Two weight-loaded gas valves sit in the round head of an oven's exhaust condenser, and the head needs a cover that opens for cleaning and also stops the valves at full lift. It closes a flange of 156 mm outside and 110 mm bore, with an O-ring of 2.5 mm cord in a groove from 117 to 124 mm diameter and four M5 threads on a 143 mm circle, at 45 degrees to the line of the valves. The valves weigh 28 and 74 g, stand 30 mm either side of the centre and rise 9 mm until their 8 mm knobs meet the cover level with the flange's top; the gas is nitrogen with traces of NMP solvent, normally near 30 °C and never above 720 Pa, the rear panel is 89 mm from the centre, and 120 covers are needed a year.

Gas pressure hardly loads this cover: 720 Pa on the 120 mm seal circle is 8 N. What it must do is stay flat on the O-ring between four screws that are 101 mm apart. I therefore use a plain disc of 4 mm sheet, thicker than the pressure asks.

Stainless 304 resists the solvent, and the laser cuts disc and holes in one step. The groove is in the flange, so the cover needs no machining, and its flat underside is both the sealing face and the valves' stop. At these weights the knobs need no pad.

- **Diameter:** 160 mm, 2 mm past the flange all round and 9 mm clear of the rear panel.
- **Holes:** four of 5.5 mm on the 143 mm circle. They lie outside the O-ring, so the screws need no seals of their own.

The part in build123d (millimetres):

```python
"""Exhaust lid."""

from build123d import *

CLEAR = {3: 3.4, 4: 4.5, 5: 5.5, 6: 6.6, 8: 8.5, 12: 12.5, 16: 16.5, 24: 24.5}
HEAD_D = 156
HEAD_BOLTS = 143
LID_T = 4
CUT = Mode.SUBTRACT


def ring(outside, inside=0, z=0):
    with BuildSketch(Plane.XY.offset(z)) as section:
        Circle(outside / 2)
        if inside:
            Circle(inside / 2, mode=CUT)
    return section.sketch


with BuildPart() as lid:
    extrude(ring(HEAD_D + 4), LID_T)
    with PolarLocations(HEAD_BOLTS / 2, 4, 45):
        Hole(CLEAR[5] / 2)

result = lid.part
```
